Users set the iris of a microscope objective by turning this part with two fingers, without looking. It turns 60 degrees without clicks, and someone will twist it against the end with 1 N m.

Measure downwards from the flange it runs against, 22.2 mm in diameter.

- It turns, greased, on a 17.95 mm journal that reaches 15.25 mm down.
- A radial rod, 2.45 mm thick, stands 9.4 mm down and ends 9.75 mm from the axis. The sleeve is slid over it from below and must carry it round.
- The nose, 21 mm in diameter, begins 16.95 mm down. On it stands a spring washer, 17.8 mm inside and 20.1 mm outside, 1.0 mm high as fitted. It pushes the sleeve up with about 5.5 N and rubs on it at two points.

Neighbouring objectives leave a diameter of 27 mm. Indoor use, oily fingers, 2,000 a year.

A control found by touch should be long, so the sleeve fills the space between flange and nose: 16.8 mm, with 0.15 mm free at the bottom. It is turned from C360 brass, 22 mm in diameter, and satin chromed with the bore masked. The 18.0 mm bore has 0.05 mm of play on the journal.

A broached keyway, 2.5 mm wide, takes the rod. At about 9.3 mm radius, 1 N m is 1000 / 9.3 = 108 N on its side. It is 1.0 mm deep, which clears the rod's end by 0.25 mm and leaves at least 0.6 mm of wall.

The keyway is open at the top, to slide over the rod, and ends below in a 20.2 mm recess where the broach runs out. Cut right through, it would break the face that the washer rubs on. That face lies in a pocket 20.4 mm wide and 0.85 mm deep, to make room for the washer.

CAD program (build123d, mm):

```python
"""Sleeve. Its lower rim is at z = 0 and z runs upwards; its top, at z = 16.8, runs against the flange."""

from build123d import *

SHOULDER_Z = 33.6       # the objective's shoulder, by which it seats in the microscope, above its tip
SLEEVE_Z = 11.1         # lower rim of the sleeve, above the same tip
EDGE = 0.15             # broken edge
FLANGE_BOTTOM = -5.7    # the flange that the sleeve runs against, from the shoulder
SLEEVE_BORE = 18.0
SLEEVE_D, SLEEVE_H = 22.0, SHOULDER_Z + FLANGE_BOTTOM - SLEEVE_Z
SEAM_D, SEAM_H = 21.4, 0.25                         # the step that runs on the body's flange leaves a seam
GROOVE_AT, GROOVE_W, GROOVE_D = 3.2, 0.9, 21.4      # turned ring groove
POCKET_D, POCKET_H = 20.4, 0.85                     # room for the wave washer, in the lower end
KEYWAY_W, KEYWAY_TO, KEYWAY_AT = 2.5, 10.0, 5.8     # takes the drive rod's end; blind, so that the washer's seat is whole
RECESS_D, RECESS_W = 20.2, 1.0                      # the keyway runs out in it


def barrel(d, bottom, top, edge=EDGE):
    """A cylinder with both edges broken."""
    return [(d - 2 * edge, bottom), (d, bottom + edge), (d, top - edge), (d - 2 * edge, top)]


SLEEVE = (      # ring groove, seam; washer pocket, running bore with its recess
    barrel(SLEEVE_D, 0, SLEEVE_H)[:2]
    + [(SLEEVE_D, GROOVE_AT), (GROOVE_D, GROOVE_AT), (GROOVE_D, GROOVE_AT + GROOVE_W), (SLEEVE_D, GROOVE_AT + GROOVE_W)]
    + barrel(SLEEVE_D, 0, SLEEVE_H - SEAM_H)[2:] + [(SEAM_D, SLEEVE_H - SEAM_H), (SEAM_D, SLEEVE_H)],
    [(POCKET_D, 0), (POCKET_D, POCKET_H), (SLEEVE_BORE, POCKET_H),
     (SLEEVE_BORE, KEYWAY_AT - RECESS_W), (RECESS_D, KEYWAY_AT - RECESS_W), (RECESS_D, KEYWAY_AT), (SLEEVE_BORE, KEYWAY_AT),
     (SLEEVE_BORE, SLEEVE_H - EDGE), (SLEEVE_BORE + 2 * EDGE, SLEEVE_H)])


def turned(outside, bore):
    """The blank of a round piece: its half section, revolved."""
    with BuildPart() as blank:
        with BuildSketch(Plane.XZ):
            Polygon(*[(d / 2, z) for d, z in outside + bore[::-1]], align=None)
        revolve(axis=Axis.Z)
    return blank.part


with BuildPart() as sleeve:
    add(turned(*SLEEVE))
    with Locations((0, 0, KEYWAY_AT)):
        Box(KEYWAY_TO, KEYWAY_W, SLEEVE_H, align=(Align.MIN, Align.CENTER, Align.MIN), mode=Mode.SUBTRACT)

result = sleeve.part
```
